- Carries a robot joint's torque from its reducer to the next link: 400 Nm at peak, 790 Nm when the brake slips.
- Datum: the next link's port face, z = 0; the reducer lies toward +z.
- Port: Ø148, pilot bore Ø120 × 6.5 deep and hollow beyond (at least 12 from the face, for screw heads, guard and wires), ten M6 threads on Ø132 from 18°. A radial M3 screw at 0°, z = −3.5, ends 57.7 mm from the axis.
- The joint's housing starts at z = 11.5, so the M6 heads (5.6 high, washer Ø11) are reached only from the side.
- Reducer: rim Ø110, face at z = 14, sixteen M5 screws on Ø100 from 11.25°. Its grease must stay in.
- Lip seal Ø118, z = 12 to 19.
- Ball bearing Ø37, free to slide, z = 6.5 to 13.5, on a 0.8 mm wave spring.
- Pressed-in cable tube Ø15.04, z = −5.5 to 5.7, with a clip-on guard of Ø21.1 bore round its mouth.
- Cover strip, Ø146 inside, laps the rim by 1.05 and needs 0.15 of play endways.
- 6,000 a year.

Screws that a spanner reaches only from the side can't be dropped in through the flange. They stand in the port first, and the flange goes over them: ten Ø12 holes pass the Ø11 washers and run into 6.6 mm slots, 9° round. A rim 5 mm thick leaves 6.5 mm for heads of 5.6. At 12 Nm each M6 pulls 10 kN, so the ring holds 10 × 10 kN × 0.15 × 66 mm = 990 Nm.

Nearly all other features are round and share one axis, so the part is turned from 6061-T6 in two set-ups; only keyholes, clocking slot and screw holes are milled or drilled. Hard anodising gives the lip seal a hard track on the Ø118 hub.

A 4 mm recess seats the M5 heads and leaves a boss round the cable tube, with a groove for the guard. Two O-ring grooves, one on the reducer's face inside the screws and one round its rim, keep grease from the screw holes. A 3.2 mm slot in the spigot takes the M3 screw.

The model, in FreeCAD:

```python
"""Large output flange."""

import math

import FreeCAD as App
import Part
from FreeCAD import Vector

CLEARANCE = {2.5: 2.9, 3: 3.4, 4: 4.5, 5: 5.5, 6: 6.6, 8: 8.5}
O_RING_GROOVE = {1: (1.3, 0.75), 1.5: (2, 1.15)}  # by cord: width, depth; squeezed by a quarter, filled to 80%
LEAD = 0.5  # lead-in chamfer
FLOAT = 0.02
SPIGOT_PLAY = 0.1
SLIDE_PLAY = 0.1
SPIGOT, SPIGOT_WALL, RECESS, TWIST = 5.5, 3, 1.5, 9  # keyhole connection and its locking turn
CLOCK_SLOT = 3.2
LAP = 1.2
OUTPUT_ANGLES = [11.25 + 22.5 * k for k in range(16)]  # the reducer's output screw circle
RIM_RING_Z = 1.2  # above the spline's face
KEYHOLE_OUT = 0.1
WAVE_GAP = 0.8
TUBE_BOSS = 3
GUARD_GROOVE = (1.8, 0.4)


def polar(r, degrees):
    return r * math.cos(math.radians(degrees)), r * math.sin(math.radians(degrees))


def spaced(count, first=0):
    return [first + k * 360 / count for k in range(count)]


class Module:
    """The sizes of one joint module, and the heights that follow from them."""

    def __init__(s, d, flange_t, ring_m, ring_n, ring_pcd, keyhole, pilot, hub_d, hub_z, seal_w, face_ring, cord,
                 gear_m, spline_d, out_pcd, bearing_d, bearing_w, tube_end_d):
        s.flange_t = flange_t
        s.ring_m, s.ring_pcd, s.keyhole = ring_m, ring_pcd, keyhole
        s.pilot, s.hub_d, s.hub_z, s.seal_w, s.cord = pilot, hub_d, hub_z, seal_w, cord
        s.gear_m, s.spline_d, s.out_pcd = gear_m, spline_d, out_pcd
        s.bearing_d, s.tube_end_d = bearing_d, tube_end_d
        s.flange_r, s.nose_r = d / 2 - 1, d / 2 - 2
        s.ring_angles = spaced(ring_n, 180 / ring_n)
        s.front_bearing_z = hub_z - bearing_w - 0.5
        s.face_ring_r = (face_ring + cord) / 2


LARGE = Module(
    d=150, flange_t=5,
    ring_m=6, ring_n=10, ring_pcd=132, keyhole=12, pilot=120, hub_d=118, hub_z=14, seal_w=7, face_ring=87, cord=1.5,
    gear_m=5, spline_d=110, out_pcd=100,
    bearing_d=37, bearing_w=7, tube_end_d=15)


def broken(corners):
    """A half section (r, z); a third number chamfers that corner."""
    points = []
    for k, (r, z, *size) in enumerate(corners):
        for nr, nz, *_ in (corners[k - 1], corners[(k + 1) % len(corners)]) if size else ():
            share = size[0] / math.hypot(nr - r, nz - z)
            points.append((r + (nr - r) * share, z + (nz - z) * share))
        points += [] if size else [(r, z)]
    return points


def section(corners):
    points = [Vector(r, 0, z) for r, z in broken(corners)]
    return Part.Face(Part.makePolygon(points + points[:1]))


def turned(corners):
    return section(corners).revolve(Vector(0, 0, 0), Vector(0, 0, 1), 360)


def flange_edge(s, r, seat):
    """Spigot, keyhole plate with the seat of its cover, and spanner groove, as every connection has them."""
    spigot = (s.pilot - SPIGOT_PLAY) / 2
    return [(spigot, -SPIGOT, LEAD), (spigot, 0), (r, 0, 0.3), (r, s.flange_t - LAP), (seat, s.flange_t - LAP), (seat, s.flange_t),
            (s.hub_d / 2, s.flange_t)]


def arc_slot(r, start, end, width, height):
    """A slot with round ends, along an arc about the origin."""
    half = width / 2
    inner, outer, middle = r - half, r + half, (start + end) / 2

    def point(radius, angle):
        return Vector(*polar(radius, angle), 0)

    arcs = [
        Part.Arc(point(outer, start), point(outer, middle), point(outer, end)),
        Part.Arc(point(outer, end), point(r, end) + point(half, end + 90), point(inner, end)),
        Part.Arc(point(inner, end), point(inner, middle), point(inner, start)),
        Part.Arc(point(inner, start), point(r, start) + point(half, start - 90), point(outer, start)),
    ]
    return Part.Face(Part.Wire([arc.toShape() for arc in arcs])).extrude(Vector(0, 0, height))


def keyhole_cuts(s):
    cuts = []
    for angle in s.ring_angles:
        cuts.append(arc_slot(s.ring_pcd / 2, angle, angle + TWIST, CLEARANCE[s.ring_m], s.flange_t))
        x, y = polar(s.ring_pcd / 2 + KEYHOLE_OUT, angle + TWIST)
        cuts.append(Part.makeCylinder(s.keyhole / 2, s.flange_t, Vector(x, y, 0)))
    cuts.append(Part.makeBox(8, CLOCK_SLOT, SPIGOT, Vector(s.pilot / 2 - 2 - 8 / 2, -CLOCK_SLOT / 2, -RECESS - SPIGOT)))
    return cuts


def rim_groove(s):
    """For the O-ring round the circular spline: floor radius, lower and upper flank."""
    (width, depth), low = O_RING_GROOVE[s.cord], s.hub_z + RIM_RING_Z
    return s.spline_d / 2 + depth, low, low + width


def output_flange_section(s):
    collar, floor, bore, tube = s.hub_z + s.seal_w, s.front_bearing_z - WAVE_GAP, (s.bearing_d + FLOAT) / 2, s.tube_end_d / 2
    seat, (groove, low, high) = s.spline_d / 2, rim_groove(s)
    (boss, wall), (width, depth) = recess_radii(s), O_RING_GROOVE[s.cord]
    guard_r, guard_z = boss - GUARD_GROOVE[1], -RECESS - GUARD_GROOVE[0]
    face_in, face_out = s.face_ring_r - width / 2, s.face_ring_r + width / 2
    return [(tube, -SPIGOT), (boss, -SPIGOT), (boss, guard_z), (guard_r, guard_z), (guard_r, -RECESS), (wall, -RECESS), (wall, -SPIGOT),
            *flange_edge(s, s.flange_r, s.nose_r - SLIDE_PLAY / 2), (s.hub_d / 2, collar, 0.8), (seat, collar, LEAD),
            (seat, high), (groove, high), (groove, low), (seat, low), (seat, s.hub_z),
            (face_out, s.hub_z), (face_out, s.hub_z - depth), (face_in, s.hub_z - depth), (face_in, s.hub_z),
            (bore, s.hub_z, LEAD), (bore, floor), (tube, floor, 0.2)]


def recess_radii(s):
    """The hollow of an output flange, between the cable tube's boss and the spigot."""
    return s.tube_end_d / 2 + TUBE_BOSS, s.pilot / 2 - SPIGOT_WALL


s = LARGE

part = turned(output_flange_section(s))
holes = [Part.makeCylinder(CLEARANCE[s.gear_m] / 2, SPIGOT + s.hub_z, Vector(*polar(s.out_pcd / 2, angle), -SPIGOT))
         for angle in OUTPUT_ANGLES]
part = part.cut(keyhole_cuts(s) + holes)

result = part.removeSplitter()
Part.show(result)
```
